This plate closes the 176 × 188 mm opening at the back of a robot's base and carries its connectors, sealed to IP65 against a foam gasket. From its centre, x across and y down, the base has eight M5 threads at the corners and mid-sides of a 204 × 214 mm rectangle.

Outside sit a power connector at (0, 55), needing a 112 × 36 mm opening and four M4 screws at ±65, ±16 from its centre, and a data socket at (54, −50), needing 20 mm and four M3 screws at ±12, ±12. Inside, a circuit board centred at (0, −20) is held 5 mm off the plate at the corners and mid-sides of a 140 × 88 mm rectangle. A hood over it takes six M4 screws at x = 0 and ±60, y = −81.5 and 85.5. Fitters pull plugs by hand; 1,000 are needed a year.

Everything here is a hole in a flat sheet, so the plate is laser-cut from S235 and painted. No press tool is needed, and a changed connector costs only a new cutting file.

Its 4.76 mm thickness does two jobs. It gives the M4 threads almost seven turns, so the connectors need no loose nuts behind a sealed plate. It also stays stiff between gasket screws that stand 102 to 107 mm apart.

The outline is 226 × 240 mm with 8 mm corners, which leaves 11 to 13 mm outside the screw lines for the gasket. Seven 4.2 mm holes take blind press-in standoffs for the board. They close their own holes, where through screws would each need a seal. The hood's screws pass through 4.5 mm holes and need sealing washers under their heads.

The board's eighth place, at (70, −64), has an M3 thread instead. A standoff's hole there would leave only 0.9 mm of steel beside the data socket's M3 thread at (66, −62), and pressing it in would bulge that wall into the thread. The tapped hole leaves 1.5 mm, and nothing is pressed into it. An M3 × 10 screw passes through the board and a loose spacer, 5.2 mm long and 5 mm across, and takes six turns in the plate. It ends 1.6 mm short of the outer face, clear of the socket's flange. Thread sealant closes its hole, and must be renewed whenever the board comes out.

The part in CadQuery (millimetres):

```python
"""Connector plate. Its inner face lies on z = 0 and z points out of the base; with y down, x runs to the left as seen from outside."""

import cadquery as cq

CLEARANCE = {3: 3.4, 4: 4.5, 5: 5.5, 6: 6.6, 8: 9.0, 10: 11.0, 20: 22.0}  # ISO 273 medium


def corners(u, v):
    return [(u, v), (-u, v), (-u, -v), (u, -v)]


def shifted(spots, at):
    return [(at[0] + u, at[1] + v) for u, v in spots]


THICK_SHEET = 4.76
PLATE_SIZE = (226, 240)  # connector plate
PLATE_BOLTS = corners(102, 107) + [(102, 0), (-102, 0), (0, 107), (0, -107)]
POWER_INLET_AT, POWER_INLET_CUT = (0, 55), (112, 36)  # Han 24 B bulkhead housing
DATA_INLET_AT, DATA_INLET_CUT = (54, -50), 20  # M23 flange socket
POWER_INLET_BOLTS = shifted(corners(65, 16), POWER_INLET_AT)
DATA_INLET_BOLTS = shifted(corners(12, 12), DATA_INLET_AT)
BOARD_AT = (0, -20)
STANDOFF = (4.2, 10)
BOARD_HOLES = shifted(corners(70, -44) + [(0, -44), (0, 44), (70, 0), (-70, 0)], BOARD_AT)
BOARD_BOLTS = BOARD_HOLES[1:]
CORNER_BOLT = BOARD_HOLES[:1]  # too near the data inlet's thread for a standoff: a spacer, and a screw set with thread sealant
HOOD_AT = (0, 2)
HOOD_BOLTS = shifted(corners(60, 83.5) + [(0, 83.5), (0, -83.5)], HOOD_AT)

power_inlet = (
    cq.Workplane("XY", origin=(*POWER_INLET_AT, 0))
    .rect(*POWER_INLET_CUT)
    .extrude(THICK_SHEET)
    .edges("|Z")
    .fillet(3)
)

plate = (
    cq.Workplane("XY")
    .rect(*PLATE_SIZE)
    .extrude(THICK_SHEET)
    .edges("|Z")
    .fillet(8)
    .cut(power_inlet)
    .faces(">Z")
    .workplane(origin=(0, 0, THICK_SHEET))
    .pushPoints([DATA_INLET_AT])
    .hole(DATA_INLET_CUT)
    .pushPoints(PLATE_BOLTS)
    .hole(CLEARANCE[5])
    .pushPoints(HOOD_BOLTS)
    .hole(CLEARANCE[4])
    .pushPoints(BOARD_BOLTS)
    .hole(STANDOFF[0])
    .pushPoints(POWER_INLET_BOLTS)
    .hole(4)
    .pushPoints(DATA_INLET_BOLTS + CORNER_BOLT)
    .hole(3)
)

result = plate
```
